The wheels of a rubber track turn on fixed axles. Their inner ends are held by the hull. This part holds the outer ends and covers the wheels.

Datum: the front idler's axis, +y to the rear, +z up. The axle ends have M12 threads. Rollers: y 265, 505 and 745, z −120. Stays: y 365 and 785, z 81. The idler's axle must slide from y −15 to 35. Behind it, a tension screw in a 25 mm wide block, welded to this part's inner face, needs a spanner at y 185 to 260. A second such screw, on the hull, pushes the axle's inner end; it lies 139 mm further in and is reached from the same side. The rear sprocket, at y 1,008, has no outer support and packs with mud.

Both end wheels have a radius of 165 mm; the track around them is 40 mm thick. Its outer face is 4 mm inside this part.

A roller on a stone brings 1,230 N, the tension screw 3,300 N. Two per robot, 80 a year.

The loads act in or near the plane of the part, so a flat 4 mm S235 plate is enough, laser cut and painted. At its weakest, beside the spanner window, 210 × 4 mm is left. The tension screw's 3,300 N acts 14.5 mm off the plate's middle and bends it with 48 N m, about 90 MPa in all.

The plate is 1,338 × 344 mm with corners rounded 150 mm. It covers the wheels but ends inside the track's outer surface, so it stays 39 mm off the ground.

Five 13.5 mm holes take the M12 bolts of rollers and stays. A slot of the same width gives the idler its 50 mm of travel. Behind it, a window of 144 × 120 mm lets a spanner reach both tension screws and their nuts, so the track can be tightened with the guard in place.

A 110 mm hole over the sprocket lets the mud out. The plate has no bends, so one cutting file serves both sides of the robot.

CAD program (CadQuery, mm):

```python
"""Track guard. Drawn with x to the rear and y up; the front idler's axis is at x 235, y 399."""

import cadquery as cq

TUBE = 60
BASE = 130
SILL = BASE + TUBE
DECK_T = 4
DECK = SILL + DECK_T
TRACK_PITCH = 72
TRACK_RUN = 14
WHEEL_R = 165
BAND = 25
CLEAT = 15
AXLE_Z = DECK + CLEAT + BAND + WHEEL_R
IDLER_Y = 235
SPROCKET_Y = IDLER_Y + TRACK_RUN * TRACK_PITCH
ROLLER_R = 45
ROLLER_Y = (500, 740, 980)
ROLLER_Z = AXLE_Z - WHEEL_R + ROLLER_R
STAYS = [(600, 480), (1020, 480)]
GUARD_T = 4
IDLER_SLOT = (-15, 35)
TENSION_Y = IDLER_Y + 140
TENSION_BLOCK = (25, 40, 40)


def holes(d, points):
    return cq.Workplane("XY").pushPoints(points).circle(d / 2).extrude(GUARD_T)


def idler_slot():
    return (
        cq.Workplane("XY")
        .center(IDLER_Y + sum(IDLER_SLOT) / 2, AXLE_Z)
        .slot2D(IDLER_SLOT[1] - IDLER_SLOT[0] + 13.5, 13.5)
        .extrude(GUARD_T)
    )


def rounded_plate(x, y, length, width, r):
    return (
        cq.Workplane("XY")
        .center(x, y)
        .rect(length, width)
        .extrude(GUARD_T)
        .edges("|Z")
        .fillet(r)
    )


guard = (
    rounded_plate(
        (IDLER_Y + SPROCKET_Y) / 2, AXLE_Z + 6,
        SPROCKET_Y - IDLER_Y + 2 * WHEEL_R, 2 * WHEEL_R + 14, 150,
    )
    .cut(holes(13.5, [(y, ROLLER_Z) for y in ROLLER_Y] + STAYS))
    .cut(holes(110, [(SPROCKET_Y, AXLE_Z)]))  # lets the mud out
    # for a spanner on both tension screws
    .cut(rounded_plate(TENSION_Y + TENSION_BLOCK[2] + 75, AXLE_Z, 144, 120, 20))
    .cut(idler_slot())
)

result = guard
```
